- Leads six signal wires out of a motor's encoder cap and keeps water out.
- Datum: the cap's flat pad, height 0, and the middle of its opening.
- Pad: 18.7 x 37.7 mm, opening 12.4 mm, M2.5 threads on a 13 x 32 mm rectangle.
- Gasket on the pad: 16 mm outside, 10 mm inside, 1.5 mm thick.
- Rubber grommet: 12.8 mm across as moulded, 6.2 mm high, with six 1.2 mm wires on a 5.2 mm circle. It has to be squeezed, and must not come out when the lead is pulled.
- The lead may bend to any side just above the outlet.
- Nothing rigid above 32 mm.
- Water jets to IP65, up to 85 °C.
- 20,000 a year.

The outlet has two seals to load, one flat and one round, so its inside decides its shape. A recess 1.15 mm deep lets the plate seat hard on the pad while the gasket is squeezed by 23%. Above it a 12 mm well, slightly tapered, squeezes the 12.8 mm grommet round its wires.

The well ends at a ledge 1.5 mm thick with an 8 mm hole. The wires reach only 6.4 mm across and pass freely, but a pull presses the grommet against the ledge.

Over the ledge the nozzle runs on for 13.7 mm, to 24 mm above the pad. A lead bent sideways therefore leans on the nozzle's rounded rim, and doesn't pry the grommet's holes open.

It is moulded in PBT-GF30 V0 with 1° of draft. The nozzle is 16.5 mm across at its foot, which leaves walls of 2.1 mm or more. Four 2.9 mm holes take the screws.

The part in CadQuery (millimetres):

```python
"""Encoder outlet."""

import math
import cadquery as cq

DRAFT = 1  # degrees, on the outer faces and in the well and the nozzle's bore
LEAD_IN = 0.3
ROOT_R = 0.5  # in the inside corners of castings and mouldings
CLEAR = {2.5: 2.9, 3: 3.4}  # clearance hole of each screw
PLATE_W, PLATE_L, PLATE_T, PLATE_R, PLATE_SCREWS = 19, 38, 3, 2.5, (13, 32)
NOZZLE_D, NOZZLE_BORE, NOZZLE_H = 16.5, 11.5, 21
WELL_D, LEDGE_H, LEDGE_D, LEDGE_T = 12, 8.8, 8, 1.5  # room for the grommet
GROMMET_H = 6.2
GASKET_D = 16
GASKET_ROOM = 1.15
GASKET_PLAY = 0.4


def slope(length, angle):
    return length * math.tan(math.radians(angle))


def half_section(*points):
    """A profile of radii and heights, to revolve about Z."""
    return cq.Workplane("XZ").polyline(points).close()


top, well = PLATE_T + NOZZLE_H, WELL_D / 2
plate = (
    cq.Workplane("XY")
    .placeSketch(cq.Sketch().rect(PLATE_W, PLATE_L).vertices().fillet(PLATE_R))
    .extrude(PLATE_T, taper=DRAFT)
    .faces(">Z").edges().fillet(0.4)
)
nozzle = cq.Workplane("XY", origin=(0, 0, PLATE_T)).circle(NOZZLE_D / 2).extrude(NOZZLE_H, taper=DRAFT)
outlet = (
    plate.union(nozzle)
    .edges(cq.selectors.BoxSelector((-1, -1, PLATE_T - 0.1), (1, 1, PLATE_T + 0.1)))
    .fillet(ROOT_R * 0.8)
)

recess = GASKET_D / 2 + GASKET_PLAY
bore = half_section(
    (0, 0),
    (recess, 0),
    (recess, GASKET_ROOM),
    (well + LEAD_IN, GASKET_ROOM),
    (well, GASKET_ROOM + 2 * LEAD_IN),
    (well - slope(GROMMET_H, DRAFT), LEDGE_H),
    (LEDGE_D / 2, LEDGE_H),
    (LEDGE_D / 2, LEDGE_H + LEDGE_T),
    (NOZZLE_BORE / 2 - slope(top - LEDGE_H, DRAFT), LEDGE_H + LEDGE_T),
    (NOZZLE_BORE / 2, top),
    (0, top),
).revolve(360, (0, 0, 0), (0, 1, 0))

outlet = (
    outlet.cut(bore)
    .faces(">Z").edges().fillet(0.7)
    .copyWorkplane(cq.Workplane("XY", origin=(0, 0, PLATE_T)))
    .rarray(*PLATE_SCREWS, 2, 2)
    .hole(CLEAR[2.5])
)

result = outlet
```
